- Visible frame round a 5-inch display on a vending machine's door. It also has to hold the display, which sits behind the door's skin.
- Datum: centre of the display.
- Door skin: 2 mm aluminium with an opening of 65 × 111 mm and four 3.4 mm holes at (±39, ±63).
- Display: face 64 × 110 mm, standing 0.5 mm proud of the skin. Its four bosses line up with those holes from behind.
- A window ends 65 mm to the left; a recess begins 69 mm to the right.
- Buyers touch it, so no screw heads and no sharp edges. Rain runs down the door.
- Load: only the squeeze of the display's foam gasket.
- 20 a year.

Screws may not show, so the frame itself carries the fixings: four 3 mm holes take studs pressed in flush from the front and painted over. The studs pass through skin and display, and nuts behind pull everything together. The foam gasket doesn't reach round the stud holes, so rain that creeps behind the plate could run through them into the door. Each stud therefore gets a closed ring of neutral silicone sealant, about 2 mm thick, on the plate's back before the plate is put on. What squeezes out when the nuts are tightened is wiped off.

The plate is laser-cut from 1.5 mm 5052, the door's own kind of metal, so the two can share a paint. At 1.5 mm it stands 1 mm higher than the glass and shields its edge from knocks.

Its opening repeats the skin's 65 × 111 mm, which leaves 0.5 mm round the display. The outside is 94 × 144 mm. That puts the studs' centres 8 mm from the side edges and 9 mm from top and bottom, and keeps 18 mm or more from window and recess. Corners have 2 mm radii. The laser leaves the front edges square, outside and round the opening, and that is too sharp for buyers' fingers, so they are rounded to 0.5 mm before painting.

CAD program (FreeCAD, mm):

```python
"""Display plate."""

import FreeCAD as App
import Part
from FreeCAD import Vector

SIDES = (-1, 1)  # left and right, or bottom and top
DISPLAY = (64, 110)
DISPLAY_PLATE = (94, 144)
TRIM_T = 1.5
DISPLAY_STUDS = [(x * 39, z * 63) for x in SIDES for z in SIDES]


def rounded(width, height, radius, thickness):
    """A centred plate with rounded corners."""
    box = Part.makeBox(width, height, thickness, Vector(-width / 2, -height / 2, 0))
    corners = [e for e in box.Edges if abs(e.CenterOfMass.z - thickness / 2) < 1e-6]
    return box.makeFillet(radius, corners)


plate = rounded(*DISPLAY_PLATE, 2, TRIM_T)
plate = plate.cut(rounded(DISPLAY[0] + 1, DISPLAY[1] + 1, 2, TRIM_T)).removeSplitter()

# front edges, which buyers touch
front = [e for e in plate.Edges if e.CenterOfMass.z > TRIM_T - 1e-6]
plate = plate.makeFillet(0.5, front)

# flush studs, each in a ring of sealant on the back
plate = plate.cut([Part.makeCylinder(3 / 2, TRIM_T, Vector(*p, 0)) for p in DISPLAY_STUDS])

result = plate
Part.show(result)
```
